Under a press brake's die, wedges are drawn forward by screws to lift the die and make up for the sag of the bed. The operator needs a scale at each screw to see how far it has been turned.

- The screw is M12 with a pitch of 1.75 mm and an 18 mm round head. It passes through a 13.5 mm hole in the table's upright front face.
- The wedge slopes by 0.04. The scale must show steps of lift finer than 0.01 mm.
- It stays on the screw, between head and table, and is read from the front with a key in the head.
- The flat face reaches 25 mm below the screw's axis and 28 mm above it.
- It is set by hand, with the press unloaded, in a workshop with oily hands.
- 1,800 a year.

One turn of the screw moves the wedge 1.75 mm and lifts the die 1.75 × 0.04 = 0.07 mm. Twelve marks divide that into steps of 0.006 mm, finer than the 0.01 mm asked for.

The scale is also the washer under the screw's head. It is a disc 40 mm in diameter and 4 mm thick with a 13.5 mm hole, and it stays 5 mm inside the table's lower edge.

The marks are grooves 1 mm wide and 0.3 mm deep. They begin 13 mm from the centre, 4 mm outside the head, and run out to the rim, so the head never hides them. Being cut in, they can't wipe off as print would.

Twelve marks alone can't be read: they are all alike, a loose disc can turn with the head, and a plain round head has no line to set against them. So one mark has a 3 mm hole through it, 16 mm from the centre, for a spring pin 3 mm thick and 10 mm long, driven through the disc into the table. The pin holds the disc still and shows where the count begins.

I ask the table's designer for a matching 3 mm hole, 7 mm deep, 16 mm straight above each screw's axis. Of the screw's designer I ask a line 1 mm wide, cut across the head's rim and down its side. Its place is marked against the pin while the die lies straight, so that every screw counts from there. The operator still counts whole turns.

At 1,800 a year I turn the discs from bar in free-cutting steel, part them off and then mill the marks and drill the pin's hole. Zinc plating keeps rust out of the grooves.

CAD program (OpenSCAD, mm):

```openscad
// Crown dial.

$fn = 96;

CLEAR_12 = 13.5;  // clearance hole for an M12 screw
CROWN_DIAL_D = 40;
CROWN_DIAL_T = 4;
PIN_HOLE_D = 3;  // for a spring pin into the table
PIN_HOLE_R = 16;  // from the centre, on the mark where the count begins
eps = 0.01;

difference() {
    cylinder(d = CROWN_DIAL_D, h = CROWN_DIAL_T);

    translate([0, 0, -eps])
        cylinder(d = CLEAR_12, h = CROWN_DIAL_T + 2 * eps);

    translate([PIN_HOLE_R, 0, -eps])
        cylinder(d = PIN_HOLE_D, h = CROWN_DIAL_T + 2 * eps);

    for (i = [0 : 11])
        rotate([0, 0, i * 30])
            translate([CROWN_DIAL_D / 2 - 3, 0, CROWN_DIAL_T])
                cube([8, 1, 0.6], center = true);
}
```
